The moving half of a regulator's valve closes upward against a lip 12 mm inside and 14.05 mm outside, opens 3 mm downward, and should feel swings of the supply, up to 20 bar all round it, as little as possible; 60,000 a year, oily air, 5 to 50 °C. Depths are from the lip: a bonded rubber facing 1.5 mm thick meets it, a stem with a 3 mm pin, 6 mm long, and a 4 mm shoulder pushes from above with up to 185 N, and air passes round the poppet in a 19.4 mm bore. Below is a fixed cup of 10 mm bore, its mouth at 10 mm and its floor at 24 mm, which is to be sealed with a 7.5 x 1.5 mm O-ring and filled with outlet air from above the lip; a 5.7 mm return spring stands on its floor and reaches up to 6.3 mm.

To keep supply swings off the valve, the poppet has a tail sealed in the cup and outlet pressure under it. Supply then acts only on the ring between 14.05 and 10 mm, 76 mm², so a 5 bar swing gives up to 38 N; without the tail it would be 155 mm² and 78 N.

Nearly all round, it is turned from light aluminium 6061-T6 bar. The 15.5 mm head backs the rubber beyond the lip and still leaves over 100 mm² for air in the 19.4 mm bore. A 9.5 mm boss locates the rubber and takes the stem.

The 9.6 mm tail carries its O-ring 15 mm below the face, inside the cup over the whole stroke and squeezed by 0.25 / 1.5 = 17%. A 6 mm bore, 11.5 mm deep, houses the spring, which saves height. Two 1.5 mm holes beside the stem break into this bore and let outlet air through to the cup.

The part in build123d (millimetres):

```python
"""Poppet; z = 0 is its upper face, 0.2 mm above the lip when shut, as the lip sinks into the rubber."""

from build123d import *

POPPET_D = 15.5
POPPET_L = 18
POPPET_HEAD = 3.5
POPPET_BOSS = 9.5
FACING_T = 1.5
TAIL_D = 9.6
TAIL_RING = 15
TAIL_GROOVE = 7.5
TAIL_BORE = 6
TAIL_DEPTH = 11.5
BALANCE_R, BALANCE_D, BALANCE_DEPTH, RING_GROOVE = 3.1, 1.5, 10, 2
PIN_D = 3
CUT = Mode.SUBTRACT


def turned(*points):
    """An outline of (radius, height) revolved about z; a third number rounds that corner."""
    with BuildPart() as part:
        with BuildSketch(Plane.XZ) as outline:
            Polygon(*[p[:2] for p in points], align=None)
            for r, z, radius in (p for p in points if len(p) == 3):
                fillet(outline.vertices().sort_by_distance((r, z, 0))[0], radius)
        revolve(axis=Axis.Z)
    return part.part


tail, groove = TAIL_D / 2, TAIL_GROOVE / 2
with BuildPart() as poppet:
    add(turned((PIN_D / 2, 0), (PIN_D / 2, TAIL_DEPTH - POPPET_L), (TAIL_BORE / 2, TAIL_DEPTH - POPPET_L), (TAIL_BORE / 2, -POPPET_L), (tail - 0.4, -POPPET_L),
               (tail, 0.7 - POPPET_L), (tail, -TAIL_RING - RING_GROOVE / 2), (groove, -TAIL_RING - RING_GROOVE / 2), (groove, RING_GROOVE / 2 - TAIL_RING),
               (tail, RING_GROOVE / 2 - TAIL_RING), (tail, -POPPET_HEAD), (POPPET_D / 2, -POPPET_HEAD), (POPPET_D / 2, -FACING_T),
               (POPPET_BOSS / 2, -FACING_T), (POPPET_BOSS / 2, 0)))
    with PolarLocations(BALANCE_R, 2):
        add(turned((0, 0), (0, -BALANCE_DEPTH - 0.45), (BALANCE_D / 2, -BALANCE_DEPTH), (BALANCE_D / 2, 0)), mode=CUT)

result = poppet.part
```
